On our rail robot a coil spring pushes on a swinging arm through a spherical bearing in the arm's lug. A 10 mm stainless rod runs through the bearing and the spring. This part carries the spring on the bearing's ball, and must keep it square to the rod while the lug swings 13° each way.

Measure from the ball's centre, outward along the rod:
- the ball's flat face, 13.4 mm across, at 6 mm;
- the floor of a pocket in the lug at 3.5 mm. The pocket is 42 mm wide in the direction of swing and 36 mm the other way;
- the lug's outer face at 13 mm.

The spring is 35 mm outside and 27 mm inside, and pushes with 550 N. The rod slides up to 5 mm through this part. Drips and dust reach it. 200 a year.

The difficulty is the swing: the flange that carries the spring must not touch the pocket's floor. A boss 14 mm across and 2 mm high stands on the ball and lifts the flange's underside to 8 mm from the ball's centre. At 13° the flange's edge drops to 8 cos 13° - 17.5 sin 13° = 3.9 mm, just above the floor at 3.5. Without the boss it would strike.

The flange is 35 mm across, like the spring, and 3 mm thick. A chamfered spigot, 26 mm across and 4 mm high, centres the coil. The bore is 10.2 mm, close on the rod but free to slide.

I choose 303 stainless. It turns well and needs no coating, which the rod would rub through. The ball's face sees only 550 / 59 = 9 MPa. It is turned from the spigot end and parted off, and the boss is turned in a second chucking.

The model, in CadQuery:

```python
"""Spring cup. z = 0 is the flange's face that the spring stands on, 11 mm from the ball's centre, and +z points outward along the rod."""

import cadquery as cq

SPRING_D = 35
SPRING_WIRE = 4
CUP_T = 3
CUP_BOSS = 2


def turned(*profile):
    """Revolves a profile of (diameter, z) about z."""
    return cq.Workplane("XZ").polyline([(d / 2, z) for d, z in profile]).close().revolve(360, (0, 0), (0, 1))


SEAT_SPIGOT = SPRING_D - 2 * SPRING_WIRE - 1
CUP_PROFILE = [(10.2, 4), (SEAT_SPIGOT - 2, 4), (SEAT_SPIGOT, 3), (SEAT_SPIGOT, 0), (SPRING_D, 0), (SPRING_D, -CUP_T), (14, -CUP_T), (14, -CUP_T - CUP_BOSS), (10.2, -CUP_T - CUP_BOSS)]


def make_spring_cup():  # it bears on the ball in the lug, so the spring stays square to the rod as the arm swings
    return turned(*CUP_PROFILE)


result = make_spring_cup()
```
